A small brushed motor drives an acetal crown gear through this pinion, at up to 11,000 rpm and with 2.7 mN m at stall. The motor's 2 mm shaft has a straight knurl, 2.16 mm over its ridges, from 0.5 to 4.5 mm behind its end. The crown gear has 26 teeth of module 0.5 and must turn 3.25 times slower. Its axis crosses the motor's at right angles, 5.45 mm beyond the shaft's end, and its teeth lie 6.3 to 7.4 mm from that axis, with tips 1.75 mm and roots 2.75 mm from the motor's. A hub with a radius of 2.9 mm turns about the crown's axis, and another gear passes 3.1 mm to the side of the motor's axis. Production is 20,000 a year.

The ratio gives 8 teeth. So few would be thin at the root, so I shift the profile by +0.4. The tip radius is then 2.6 mm, which leaves 0.15 mm to the crown's roots and 0.5 mm to the gear that passes beside it.

PA6 runs well on acetal, and it is tough enough to be pressed over a knurl. The bore is 1.96 mm, so the ridges bite 0.1 mm deep on each side. About 0.6 mm of wall remains under the teeth.

The bore is 5 mm deep and ends in a 0.8 mm floor. Pressing stops when the floor meets the shaft, so the pinion's place needs no gauge. At 5.8 mm long it covers the whole tooth band of the crown and still stays 1.75 mm clear of the hub. A chamfer at the mouth starts it straight on the shaft.

CAD program (CadQuery, mm):

```python
"""Motor pinion. The bore's mouth lies on z = 0, toward the motor, and the shaft's end at z = 5."""

import math
import cadquery as cq

PIN_D = 2
LEAD_IN = 0.3  # on bores and shaft ends
MODULE = 0.5
BACKLASH = 0.1
PINION = 8
TOOTH_FORMS = {8: (0.4, 0.8, 1.25), 9: (0.4, 0.9, 1.55), 36: (-0.4, 1.25, 1.25), 16: (0.6, 0.95, 1.5), 28: (-0.1, 1.2, 1.25), 14: (0.5, 0.95, 1.45), 30: (0, 1.15, 1.3)}
PINION_L = 5
PINION_FLOOR = 0.8  # stops on the shaft's end, which sets the pinion's place along the shaft


def polar(radius, degrees):
    return radius * math.cos(math.radians(degrees)), radius * math.sin(math.radians(degrees))


def tooth_angle(teeth, radius):
    """Half the angle that an involute tooth takes up at a radius, at 20 degrees of pressure angle."""
    pitch_r, pressure, shift = MODULE * teeth / 2, math.radians(20), TOOTH_FORMS[teeth][0]
    local = math.acos(min(pitch_r * math.cos(pressure) / radius, 1))
    thick = MODULE * (math.pi / 2 + 2 * shift * math.tan(pressure)) - BACKLASH / 2
    return thick / 2 / pitch_r + math.tan(pressure) - pressure - math.tan(local) + local


def gear(teeth, gap_on_x=False):
    """An involute outline with a tooth, or else a gap, on +x."""
    pitch_r, (shift, addendum, dedendum) = MODULE * teeth / 2, TOOTH_FORMS[teeth]
    root, tip = pitch_r + MODULE * (shift - dedendum), pitch_r + MODULE * (shift + addendum)
    foot = max(root, pitch_r * math.cos(math.radians(20)))
    radii = (root, foot, (foot + tip) / 2, tip)
    outline = cq.Workplane("XY")
    for k in range(teeth):
        middle = (k + gap_on_x / 2) * 360 / teeth
        rise, fall = ([polar(r, middle + way * math.degrees(tooth_angle(teeth, r))) for r in radii] for way in (-1, 1))
        outline = outline.lineTo(*rise[0]) if k else outline.moveTo(*rise[0])
        if foot > root:
            outline = outline.lineTo(*rise[1])
        outline = outline.threePointArc(*rise[2:]).lineTo(*fall[3]).threePointArc(fall[2], fall[1])
        if foot > root:
            outline = outline.lineTo(*fall[0])
    return outline.close()


bore_r = PIN_D / 2 - 0.02  # pressed on the knurl of the motor's shaft
bore = (
    cq.Workplane("XZ")
    .polyline([(0, 0), (bore_r + LEAD_IN, 0), (bore_r, LEAD_IN), (bore_r, PINION_L), (0, PINION_L)])
    .close()
    .revolve(360, (0, 0), (0, 1))
)

result = gear(PINION, gap_on_x=True).extrude(PINION_L + PINION_FLOOR).cut(bore)
```
